- Purpose: cover the end of a live 8 mm contact pin, so that a test finger (IP2X) reaching into the shroud around it meets no metal.
- Datum: the pin's end face.
- Pin: a central hole 3.6 across and 7.5 deep, with an inner groove 4.3 across from 4.9 to 6.9 deep.
- Shroud: bore 15.6, mouth 6.2 in front of the datum.
- The covered pin enters a socket through an 8.3 guard, then passes spring contacts on a 7.8 circle. The socket's floor is 4.5 in front of the datum when fully home.
- It goes on once, by hand or machine, and stays on through repeated mating.
- V-0, -40 to 125 °C; 100,000 a year.

A cap with snap legs needs no glue and no thread in the pin. The legs must bend, so I mould it in unfilled PA6 V0.

The cap is 7.8 across, the same as the contact circle, so the spring contacts are not spread until the metal arrives. It is 4 mm long, which leaves 0.5 to the socket's floor, and its edges are rounded to find the guard.

Two legs enter the 3.6 hole. Their barbs stand 0.3 beyond its wall and catch behind the edge of the groove. A 1.3 mm slit lets the legs close by the 0.76 they need: the legs are 2.4 wide, and the corners of a barb must come in 0.38 to pass the round hole, more than the 0.3 at its middle. Bent 0.38 over 4.9 mm, a leg 1.1 thick with a rounded back strains about 3 %, once; dry unfilled PA6 bears about 4 %. A blind hole 3.2 across and 2.2 deep in the nose takes out the lump of plastic there. The mould parts in a plane through the axis, so barbs and slit need no slides; only the blind hole needs a core that draws back.

The part in build123d (millimetres):

```python
"""Touch-proof tip."""

from build123d import *

nose_bore, nose_depth = 3.6, 7.5
nose_groove_z = 4.9
tip_d, tip_l, tip_barb, tip_slit, tip_leg_w = 7.8, 4, 0.3, 1.3, 2.4
tip_core_d, tip_core_l = 3.2, 2.2


def turned(*outline):
    """A round body about Z from its (radius, z) outline; a third number rounds that corner."""
    with BuildPart() as body:
        with BuildSketch(Plane.XZ) as section:
            Polygon(*[p[:2] for p in outline], align=None)
            for r, z, radius in (p for p in outline if len(p) == 3):
                fillet(section.vertices().sort_by_distance((r, z, 0))[0], radius)
        revolve(axis=Axis.Z)
    return body.part


stem, barb, catch = nose_bore / 2 - 0.05, nose_bore / 2 + tip_barb, nose_groove_z + 0.2
with BuildPart() as tip:
    add(turned((0, tip_core_l - tip_l), (tip_core_d / 2 - 0.1, tip_core_l - tip_l, 0.5), (tip_core_d / 2, -tip_l),
               (tip_d / 2 - 0.6, -tip_l, 0.6), (tip_d / 2, 1.5 - tip_l, 1), (tip_d / 2, 0), (stem, 0), (stem, catch),
               (barb, catch), (barb, catch + 0.3), (stem - 0.3, catch + 1.7), (0, catch + 1.7)))
    # two snap legs, narrow enough to pass the hole when pressed together
    with BuildSketch(Plane.XZ):
        with Locations((0, nose_depth)):
            SlotOverall(2 * nose_depth - 0.4, tip_slit, rotation=90)
    extrude(amount=tip_d, both=True, mode=Mode.SUBTRACT)
    with BuildSketch():
        Circle(tip_d / 2)
        Rectangle(2 * tip_d, tip_leg_w, mode=Mode.SUBTRACT)
    extrude(amount=nose_depth, mode=Mode.SUBTRACT)

result = tip.part
```
